A drone measures its airspeed with a thin probe that sticks out of the right wing's leading edge. The wooden edge holds only 10 mm of it, and people will knock it: allow 10 N sideways at the tip. Design a support outside the wing.

Datum: x forward, y left, z up.
- Probe: 4 mm across, axis along x at y -500, z 203, from x 68 to its tip at x 150. Its static holes at x 128 need undisturbed air, so stay at least 25 mm behind them.
- Leading edge, outside, as x, z: upper side 77.1, 203.4; 74.9, 206.9; 70.0, 211.3. Foremost point 78, 200. Lower side 74.5, 196.3; 69.6, 194.6. It is straight along y.
- The probe slides in from behind before the support goes on.

It flies in rain and stands in the sun. One per aircraft, 60 a year.

The support should lengthen the probe's hold, fit a curved edge closely and disturb little air. I make it a small blister, printed from PA12 powder, because its back is a free curve and 60 a year don't pay for a mould.

Its outside is an ellipsoid around the probe's axis, 15 mm across. It ends at about x 92, some 14 mm ahead of the leading edge. The probe is then held over 24 mm instead of 10, and the free length falls from 72 to 58 mm. A 10 N knock therefore bends it with 0.58 N m instead of 0.72. The static holes stay about 36 mm ahead of the blister.

The bore is 4.2 mm, so the blister slides over the probe's tip. It is glued to the wing and, in its bore, to the probe. A dry bore would not help: it leaves 0.1 mm of play on each side, a 10 N knock moves the probe only about 0.08 mm at the blister's mouth, and the full 0.72 N m would stay at the leading edge. The epoxy for the bore goes on the probe close to the wing, so that the static holes stay clean. Its back copies the leading edge with 0.15 mm for the glue, and wraps a little way over the upper side. That gives the bond a curved seat that can't slip up or down on the nose.

CAD program (CadQuery, mm):

```python
"""Pitot mount. A blister on the right leading edge."""

import math
import cadquery as cq

BOND = 0.18  # epoxy line under a skin
PLAY = 0.2  # on the width of a slot or socket
SIDES = (1, -1)  # upper, lower
SPAN, WING_Z, LEADING_X = 2430, 200, 78
ROOT_CHORD, ROOT_UPPER, ROOT_LOWER, TIP_CHORD = 200, 28.5, 8, 140
WING_WALL = 1
TRAILING_SEAM = 0.08
AEROFOIL = [(0, 0, 0), (0.004, 0.115, 0.22), (0.015, 0.235, 0.42), (0.04, 0.4, 0.65), (0.08, 0.58, 0.85), (0.14, 0.765, 0.98), (0.22, 0.915, 0.99),
            (0.33, 1, 0.88), (0.45, 0.965, 0.725), (0.58, 0.84, 0.555), (0.72, 0.625, 0.37), (0.86, 0.345, 0.185), (1, 0, 0)]
PITOT_Y, PITOT_Z, PITOT_MOUNT_D = -500, 203, 15
PITOT_D = 4
BOOM_Y = 365
BOOM_WIDTH = 40
PANEL_ROOT_Y = BOOM_Y + BOOM_WIDTH / 2 + BOND


def wing_sizes(y):
    """Chord, upper height and lower depth of the outer wing at y; inside its skins it is a cone, on which a flat sheet lies."""
    chord = ROOT_CHORD + (TIP_CHORD - ROOT_CHORD) * (y - PANEL_ROOT_Y) / (SPAN / 2 - PANEL_ROOT_Y)
    return chord, *(WING_WALL + (high - WING_WALL) * (chord - WING_WALL) / (ROOT_CHORD - WING_WALL) for high in (ROOT_UPPER, ROOT_LOWER))


def wing_arc(y, side, inset=0.0):
    """The aerofoil's upper (1) or lower (-1) line at y, from the leading edge back, inset under the outer skin."""
    chord, upper, lower = wing_sizes(y)
    high = (upper if side > 0 else lower) - WING_WALL
    steps = [math.sqrt(row[0]) for row in AEROFOIL]
    points = [cq.Vector(LEADING_X - WING_WALL - row[0] * (chord - WING_WALL), y, WING_Z + side * (high * row[1 if side > 0 else 2] + TRAILING_SEAM / 2 * row[0])) for row in AEROFOIL]
    inner = cq.Edge.makeSpline(points, parameters=steps)
    normals = [inner.tangentAt(step, mode="parameter").cross(cq.Vector(0, -side, 0)) for step in steps]
    normals[0] = cq.Vector(1, 0, 0)
    return cq.Edge.makeSpline([p + n * (WING_WALL - inset) for p, n in zip(points, normals)], parameters=steps)


def wing_section(y, inset=0.0):
    """The aerofoil's outline at y."""
    upper, lower = (wing_arc(y, side, inset) for side in SIDES)
    return cq.Wire.assembleEdges([upper, cq.Edge.makeLine(upper.endPoint(), lower.endPoint()), lower])


def wing_body(y0, y1, inset=0.0):
    """A short length of the outer wing."""
    return cq.Solid.makeLoft([wing_section(y, inset) for y in (y0, y1)], True)


radius, y = PITOT_MOUNT_D / 2, -PITOT_Y
bore_angle = math.degrees(math.asin((PITOT_D + PLAY) / 2 / radius))  # where the ellipse meets the bore
mount = (
    cq.Workplane("XY", origin=(LEADING_X - 5, y, PITOT_Z))
    .ellipseArc(20, radius, bore_angle, 180 - bore_angle, startAtCurrent=False)
    .close()
    .revolve(360, (0, 0, 0), (1, 0, 0))
    .cut(cq.Workplane(obj=wing_body(y - 20, y + 20, -0.15)))
    .mirror("XZ")
)

result = mount
```
